Design the measuring barrel of a syrup filler. It stands upright between two plastic blocks, and four rods outside pull them together.

From the lower block's top face: a spigot of 107.4 mm diameter, 12 mm high, reaches up into the barrel, with a 100 x 4 O-ring in a groove of 101 mm. The piston is 107 mm across and 30 mm tall, with two more such rings in 101 mm grooves. It starts 0.5 mm above the spigot and rises 150 mm. The upper block slips over the barrel's outside by 4 mm, in a 114.2 mm recess; its height follows your length. The rods leave 126 mm clear across the middle.

Syrup is up to 85 °C, at up to 2 bar. The barrel is lifted off and washed daily. 24 a year.

The rings set the bore. At 108 mm each 4 mm ring has 3.5 mm of room, a 12% squeeze, which seals and still slides.

Length follows the piston: 12 + 0.5 + 150 + 30 = 192.5 mm to its top at full stroke. The barrel is 200 mm long, so the piston never leaves it.

The wall is 3 mm, for an outside of 114 mm that slips into the upper block's recess with 0.2 mm to spare. At 2 bar the hoop stress is only 0.2 x 54 / 3 = 3.6 MPa; the wall is there for daily handling and for honing true.

316 stainless takes hot syrup and washing. The part starts as thick-walled tube: the common 114.3 x 3.05 mm size is too wide for the upper block's recess, and its bore of 108.2 mm is already too large. It is turned outside, bored, faced at both ends and honed, since the rings run on the bore. Both ends of the bore have a 1 mm chamfer that leads the O-rings in, and being alike they let the barrel go back either way up. The outer edges of both ends have a 0.3 mm chamfer, since sharp ones would cut the hands that lift and wash the barrel. Between the two chamfers each end keeps a flat 1.7 mm wide.

CAD program (FreeCAD, mm):

```python
"""Barrel."""

import FreeCAD as App
import Part
from FreeCAD import Vector

EDGE_BREAK = 0.3  # on the outer edges, which a hand meets
BLOCK_TOP = 404
BARREL_D = 114
BARREL_BORE = 108
BARREL_SINK = 4
LID_LOW = 600
BARREL_L = LID_LOW + BARREL_SINK - BLOCK_TOP


def rims(shape, diameter):
    """The circular edges of a diameter."""
    return [e for e in shape.Edges if isinstance(e.Curve, Part.Circle) and abs(e.Curve.Radius - diameter / 2) < 1e-6]


barrel = Part.makeCylinder(BARREL_D / 2, BARREL_L)
barrel = barrel.cut(Part.makeCylinder(BARREL_BORE / 2, BARREL_L + 2, Vector(0, 0, -1)))
barrel = barrel.makeChamfer(EDGE_BREAK, rims(barrel, BARREL_D))
barrel = barrel.makeChamfer(1, rims(barrel, BARREL_BORE))

result = barrel
Part.show(result)
```
